The robot's side brush needs a hub that carries bristle tufts and fits on a gearmotor's shaft. Each robot has two, so plan for 120,000 a year.

Heights are above the ground, on the shaft's axis. The shaft is 4 mm square from 10.5 down to its end at 7.4, with an M2 thread up its middle. Above the square it is round, 6 across. The robot's underside is at 11. Keep the hub at least 4 mm off the ground.

The tufts are bought: nylon, 61 long, with a root 3 wide and 2.4 high. Their tips must sweep a radius of 75.

The shaft turns at 150 rpm with 0.03 N m, and with 0.1 N m when the brush jams. The hub hits chair legs and skirting, picks up hair and gets wet. Users replace it themselves with a small screwdriver.

Knocks decide the material: PA6 bends where a harder plastic would crack. It is injection moulded, with every opening facing up or down, so the mould needs no slides.

The hub is a disc 26 across with three arms out to radius 27. It lies from 5.4 to 10.4, which leaves 0.6 mm to the robot's underside. Each arm has a groove 3.1 wide and 2.8 deep from radius 14 outward, where a tuft is potted. A 61 mm tuft that starts there reaches 14 + 61 = 75.

The square socket is 4.1 across and 3 deep. A jam of 0.1 N m presses its faces with about 6 MPa at their edges, which nylon stands. Under it a floor 2 mm thick with a 2.3 hole takes one M2 screw, so the brush comes off from below. A ring-shaped pocket thins the disc to 1.6 mm, so it cools evenly.

The model, in CadQuery:

```python
"""Brush hub."""

import math
import cadquery as cq

FLOOR = 11
BRUSH_HUB_R = 13
BRUSH_ARM_R = 27
BRUSH_SQUARE = 4

HUB_FOOT, HUB_TOP, SHAFT_END, TUFT_ROOT = 5.4, FLOOR - 0.6, 7.4, (3, 2.4)

roof = HUB_TOP - 1.6

# hub disc and three arms, true at the top and drafted towards the foot
hub = (
    cq.Workplane("XY", origin=(0, 0, HUB_TOP))
    .circle(BRUSH_HUB_R)
    .extrude(HUB_FOOT - HUB_TOP, taper=1)
)
arm = (
    cq.Workplane("XY", origin=(BRUSH_ARM_R / 2, 0, HUB_TOP))
    .placeSketch(cq.Sketch().rect(BRUSH_ARM_R, 6).vertices().fillet(1))
    .extrude(HUB_FOOT - HUB_TOP, taper=1)
)
for k in range(3):
    hub = hub.union(arm.rotate((0, 0, 0), (0, 0, 1), k * 120))

# drafted groove around the shaft boss
lean = (roof - HUB_FOOT) * math.tan(math.radians(1))
groove = (
    cq.Workplane("XZ")
    .polyline([
        (8.4 / 2, HUB_FOOT),
        (BRUSH_HUB_R - 1.7, HUB_FOOT),
        (BRUSH_HUB_R - 1.7 - lean, roof),
        (8.4 / 2 + lean, roof),
    ])
    .close()
    .revolve(360, (0, 0, 0), (0, 1, 0))
)
hub = hub.cut(groove)

# tuft slots, open at the arm ends
slots = (
    cq.Workplane("XY", origin=(0, 0, HUB_FOOT))
    .polarArray((BRUSH_HUB_R + BRUSH_ARM_R + 2) / 2, 0, 360, 3)
    .rect(BRUSH_ARM_R - BRUSH_HUB_R, TUFT_ROOT[0] + 0.1)
    .extrude(roof - 0.6 - HUB_FOOT)
)
hub = hub.cut(slots)

# square shaft socket and screw hole
socket = (
    cq.Workplane("XY", origin=(0, 0, SHAFT_END))
    .rect(BRUSH_SQUARE + 0.1, BRUSH_SQUARE + 0.1)
    .extrude(HUB_TOP - SHAFT_END)
)
screw = (
    cq.Workplane("XY", origin=(0, 0, HUB_FOOT))
    .circle(2.3 / 2)
    .extrude(SHAFT_END - HUB_FOOT)
)
hub = hub.cut(socket).cut(screw)

result = hub
```
